Where a polisher's spindle comes up through its plastic basin, this part presses the basin's 3 mm thick collar on to an O-ring, 130 mm inside with 3 mm cord, and so keeps slurry at pH 10 from the bearings. Around the spindle's axis, a fixed carrier has a 96 mm neck and a flat step out to 120 mm, tapped M4 at six places on a 112 mm circle; the collar has a 124 mm hole, lies level with that step when the O-ring is squeezed as it should be, and is flat out to 146 mm; and a slinger's lip, from 98 to 103 mm across, turns 4.5 mm above both. We need 120 a year.

The joint needs an even press on the collar, right over the O-ring. A flat ring does that, because step and collar are level: it bears on both, and the step stops it once the O-ring has its proper squeeze.

The ring reaches out to 142 mm. That is 3 mm past the O-ring's outer edge at 136 mm, and stays on the flat of the collar. The 97 mm bore clears the carrier's neck by 0.5 mm all round and leaves a broad seat on the step.

Thickness is limited by the slinger: 3 mm leaves 1.5 mm under its turning lip. The screws stand 56 mm apart, and the ring has to carry their force across those gaps to the soft collar, so I chose steel over plastic. Type 304 stainless withstands the slurry, and laser cutting makes outline and six 4.5 mm holes with no tooling.

The model, in OpenSCAD:

```openscad
// Basin clamp ring.

$fn = 192;

CARRIER_D = 142;
BASIN_CLAMP_BORE = 97;
BASIN_CLAMP_T = 3;
BASIN_SCREWS = [56, 6, 30];  // pitch radius, count, start angle
CLEAR_M4 = 4.5;

module polar_locations(radius, count, start_angle) {
    for (i = [0 : count - 1])
        rotate(start_angle + i * 360 / count)
            translate([radius, 0])
                children();
}

module ring() {
    linear_extrude(BASIN_CLAMP_T)
        difference() {
            circle(d = CARRIER_D);
            circle(d = BASIN_CLAMP_BORE);
            polar_locations(BASIN_SCREWS[0], BASIN_SCREWS[1], BASIN_SCREWS[2])
                circle(d = CLEAR_M4);
        }
}

ring();
```
